- Bottom lid of a small servo; it supports the circuit board and traps the lead's rubber grommet.
- All heights in millimetres from the servo's floor; x from the body's middle.
- Sleeve above: 40.5×20.5, underside at 5.5, with a rebate 39.3×19.3×0.9.
- Motor end at 2.3, 17 across at x -9.25; its solder tags reach down to 1.4 at x -6.25, y ±5.7.
- Board: 0.8 thick, underside at 5.5, x 0 to 17.4; 19 wide as far as x 15.2 and at most 12.4 beyond, clear of the screws; wires run below it.
- Grommet at the +x end: centre height 4.25, neck 6 wide, 2.9 high and 1.5 long, between larger collars. It should be squeezed.
- Four 2 mm screws enter from below at (±18, ±8); heads 3.6 across, 1.5 high, not to stand below the floor.
- 20,000 a year, in dust and vibration.

This is a shallow tray with no large load except the screws' clamping. PA6-GF30, injection moulded, gives the tray, posts and notch in one shot.

The floor is 1 mm thick, which leaves 0.4 mm under the motor's tags. The walls are 1.5 mm at the rim. The inside is then 17.5 mm wide, so the 19 mm board rests on both side walls and the sleeve traps it from above. The locating lip is left out there to make room.

Each corner is cut away 1.7 mm deep, so the 1.5 mm screw heads stay above the floor. A pad inside each corner restores 1 mm of material over the relief. Posts round the 2.2 mm holes join the walls, whose outer edge carries the clamping up to the sleeve's rim.

The lead's notch starts at 3.0 mm. Under the sleeve's rim at 5.5 it leaves 2.5 mm for the 2.9 mm neck, which squeezes the rubber onto the lead.

The part in CadQuery (millimetres):

```python
"""Base."""

from math import atan2, degrees, radians, tan
import cadquery as cq

LENGTH, WIDTH, CORNER_R = 40.5, 20.5, 0.6
BASE_TOP = 5.5
BASE_DRAFT = 0.5
DRAFT = 0.7
CASE_SCREW_X, CASE_SCREW_Y, CASE_HOLE_D, CASE_POST_D = 18, 8, 2.2, 4.2
CASE_SCREWS = [(i * CASE_SCREW_X, j * CASE_SCREW_Y) for i in (-1, 1) for j in (-1, 1)]
REBATE_RIM = 0.6
SPIGOT_H = 0.7
SPIGOT_PLAY = 0.1
TRAY_WALL = 1.5
BASE_FLOOR, RELIEF_H, RELIEF_D, BASE_BEVEL = 1, 1.7, 4.4, 0.6
RELIEF_PAD_D, RELIEF_PAD_TOP = 6.2, 2.7
BOARD_FROM = 0
LEAD_Z = 4.25
NOTCH_W, NECK_H, NECK_SQUEEZE = 6, 2.9, 0.2
STANDING = (True, True, False)


def level(z0, z1):
    """The workplane at height z0, facing toward z1."""
    return cq.Workplane(cq.Plane(origin=(0, 0, z0), xDir=(1, 0, 0), normal=(0, 0, -1 if z1 < z0 else 1)))


def post(places, d, z0, z1, draft=DRAFT):
    """Round bosses or holes, d across at z0 and narrowing toward z1."""
    end_d = d - 2 * abs(z1 - z0) * tan(radians(draft))
    cone = cq.Solid.makeCone(d / 2, end_d / 2, abs(z1 - z0))
    return level(z0, z1).pushPoints(places).eachpoint(lambda loc: cone.moved(loc), True)


def case_pad(inset, z0, z1, draft=DRAFT):
    """A rounded rectangle at z0, narrowing toward z1."""
    outline = cq.Sketch().rect(LENGTH - 2 * inset, WIDTH - 2 * inset).vertices().fillet(CORNER_R)
    return level(z0, z1).placeSketch(outline).extrude(abs(z1 - z0), taper=draft)


def spigot(z0, z1):
    """The lip by which the base stands in the sleeve's rebate."""
    return (
        case_pad(REBATE_RIM + SPIGOT_PLAY, z0, z1, draft=4)
        .cut(case_pad(TRAY_WALL, z0, z1, draft=0))
        .cut(level(z0, z1).pushPoints(CASE_SCREWS).circle((CASE_POST_D + 0.6) / 2).extrude(z1 - z0))
    )


def make_base():
    base = case_pad(0, BASE_TOP, RELIEF_H, draft=BASE_DRAFT)
    inset = (BASE_TOP - RELIEF_H) * tan(radians(BASE_DRAFT))
    base = base.union(
        level(RELIEF_H, 0)
        .rect(LENGTH - 2 * inset, WIDTH - 2 * inset)
        .extrude(RELIEF_H, taper=degrees(atan2(BASE_BEVEL, RELIEF_H)))
    )
    base = base.cut(case_pad(TRAY_WALL, BASE_TOP, BASE_FLOOR))
    # corner posts
    base = base.union(
        case_pad(TRAY_WALL - 0.4, BASE_FLOOR, BASE_TOP, draft=0).intersect(
            post(CASE_SCREWS, RELIEF_PAD_D, BASE_FLOOR, RELIEF_PAD_TOP)
        )
    )
    base = base.union(post(CASE_SCREWS, CASE_POST_D, RELIEF_PAD_TOP, BASE_TOP))
    # corner reliefs for the screw heads
    reliefs = (
        cq.Sketch()
        .rarray(2 * CASE_SCREW_X + RELIEF_D, 2 * CASE_SCREW_Y + RELIEF_D, 2, 2)
        .rect(2 * RELIEF_D, 2 * RELIEF_D)
        .reset()
        .vertices()
        .fillet(RELIEF_D / 2)
    )
    base = base.cut(cq.Workplane("XY").placeSketch(reliefs).extrude(RELIEF_H))
    base = base.cut(post(CASE_SCREWS, CASE_HOLE_D, RELIEF_H, BASE_TOP, draft=-0.5))
    # the spigot is left out where the board lies and where the lead leaves
    base = base.union(spigot(BASE_TOP, BASE_TOP + SPIGOT_H))
    base = base.cut(
        cq.Workplane("XY", origin=((BOARD_FROM + CASE_SCREW_X) / 2, 0, BASE_TOP))
        .box(CASE_SCREW_X - BOARD_FROM + 0.2, WIDTH, SPIGOT_H, centered=STANDING)
    )
    return base.cut(
        cq.Workplane("XY", origin=(LENGTH / 2, 0, LEAD_Z - NECK_H / 2 + NECK_SQUEEZE))
        .box(4, NOTCH_W, BASE_TOP, centered=STANDING)
    )


result = make_base()
```
